- Soft tread for the small swivelling front wheel of a robot mower. It rolls over lawn, paving and kerbs, and turns on the spot many times an hour.
- Datum: wheel's axis and middle plane, in mm.
- Wheel: glass-filled nylon rim, 24 wide, 28 radius in the middle and 27.6 at both edges, without holes or grooves.
- The axle runs 35 above the ground.
- The fork's top is 38 above the axle, and its cheeks are 15 to either side of the middle at the axle's height, closing to 14.6 under the top.
- Load: up to 46 N of weight, 106 N against a kerb.
- It must not walk off the rim when the wheel is twisted.
- Sun and wet grass; 4,000 a year.

A separate ring would have to be stretched over the rim and could creep off again. This tyre is therefore injected round the finished wheel, in TPE. The wheel keeps it from shrinking, so it sits tight. Its bore copies the rim's crown, and would have to stretch by 0.4 mm in radius to slide off. That is only 1.4%, on a slope of 1 in 30, and does not hold soft rubber when the loaded wheel is twisted. The bond has to hold it: common TPE does not stick to nylon, so the TPE must be a grade made to bond to glass-filled PA6, injected onto a clean, dry rim.

The axle height sets the outside radius at 35 mm, which leaves 7 mm of rubber in the middle and 3 mm under the fork's top. The tyre is as wide as the rim, 24 mm, and so stays 3 mm clear of each cheek at the axle and 2.7 mm near the top, where the cheeks close in.

The tread falls by 0.8 mm toward the edges and ends in shoulders of 4 mm radius. On paving the wheel then stands on its middle and twists easily, and on the lawn no sharp edge cuts the turf. The mould parts at the middle plane, where the tread is highest.

CAD program (CadQuery, mm):

```python
"""Caster tyre."""

import cadquery as cq

CASTER_R = 35
CASTER_WIDE = 24
CASTER_RIM = 28

half = CASTER_WIDE / 2

tyre = (
    cq.Workplane("XZ")
    .polyline(
        [
            (CASTER_RIM, 0),
            (CASTER_RIM - 0.4, -half),
            (CASTER_R - 0.8, -half),
            (CASTER_R, 0),
            (CASTER_R - 0.8, half),
            (CASTER_RIM - 0.4, half),
        ]
    )
    .close()
    .revolve(360, (0, 0), (0, 1))
    .faces("|Z")
    .edges(cq.selectors.RadiusNthSelector(-1))
    .fillet(4)
)

result = tyre
```
